- Drives a mower's generator from the engine's crankshaft, just above the blades.
- Crankshaft: 25 mm, upright, with an 8 × 7 mm key. A 32 mm shoulder lies 10 mm above the belt's middle plane.
- The blade hub, 60 mm in diameter, follows 10 mm below that plane. One centre bolt clamps shoulder, pulley and hub together with about 35 kN.
- Belt: SPZ section. The generator has a pulley of 63 mm datum diameter and should turn at about 4,760 rpm when the engine runs at 3,000.
- Power to the generator: about 1.9 kW.
- A belt guard leaves 58 mm round the shaft's axis.
- Blade strikes shake the whole stack. Dust, wet cuttings.
- 300 a year.

Speed sets the diameter: 63 × 4,760 / 3,000 = 100 mm datum. The outside is then 104 mm, 6 mm clear of the guard.

The belt asks for only 6 N m. The clamp decides the material, because the pulley is also a spacer in the blade's bolted stack. On the crankshaft's narrow shoulder 35 kN press with about 140 MPa, and blade strikes come on top. C45 steel carries that without settling, so the bolt stays tight.

The length is 20 mm, from shoulder to hub, with the groove in the middle. Only the 50 mm boss has that length; the rim is 14 mm wide, with a 38 degree groove 11 mm deep.

It is turned from bar, with one boss, groove and bore in one chucking so that the belt runs true. The second boss follows, then the keyway is broached, 3.3 mm deep. Blackening leaves the bore's size unchanged.

The model, in FreeCAD:

```python
"""Engine pulley."""

from math import radians, tan

import FreeCAD as App
import Part
from FreeCAD import Vector

SHAFT_D = 25
KEY_W = 8
KEYWAY = 3.3
BOSS_D = 50
PULLEY_D = 100
PULLEY_W = 20
PULLEY_RIM = 14
GROOVE_W = 9.7
GROOVE_DEPTH = 11
GROOVE_ANGLE = 38
ABOVE_DATUM = 2


def turned(points):
    """Revolves a half section (r, z) about z."""
    corners = [Vector(r, 0, z) for r, z in points]
    face = Part.Face(Part.makePolygon(corners + corners[:1]))
    return face.revolve(Vector(0, 0, 0), Vector(0, 0, 1), 360)


def keyed_bore(shape, z0, z1):
    """Cuts the 25 H7 bore with its lead-ins and its keyway toward +x."""
    r = SHAFT_D / 2
    bore = turned([(0, z0), (r + 0.5, z0), (r, z0 + 0.5), (r, z1 - 0.5), (r + 0.5, z1), (0, z1)])
    keyway = Part.makeBox(r + KEYWAY, KEY_W, z1 - z0, Vector(0, -KEY_W / 2, z0))
    return shape.cut(bore).cut(keyway)


def groove(datum_d, depth=GROOVE_DEPTH):
    """The section (r, z) of an SPZ groove, or of the belt in it."""
    top, narrow = datum_d / 2 + ABOVE_DATUM, GROOVE_W / 2 - depth * tan(radians(GROOVE_ANGLE / 2))
    return [(top, -GROOVE_W / 2), (top - depth, -narrow), (top - depth, narrow), (top, GROOVE_W / 2)]


top, half, rim, boss = PULLEY_D / 2 + ABOVE_DATUM, PULLEY_W / 2, PULLEY_RIM / 2, BOSS_D / 2
part = turned([(0, -half), (boss, -half), (boss, -rim), (top, -rim), *groove(PULLEY_D), (top, rim), (boss, rim), (boss, half), (0, half)])
part = keyed_bore(part, -half, half)

result = part
Part.show(result)
```
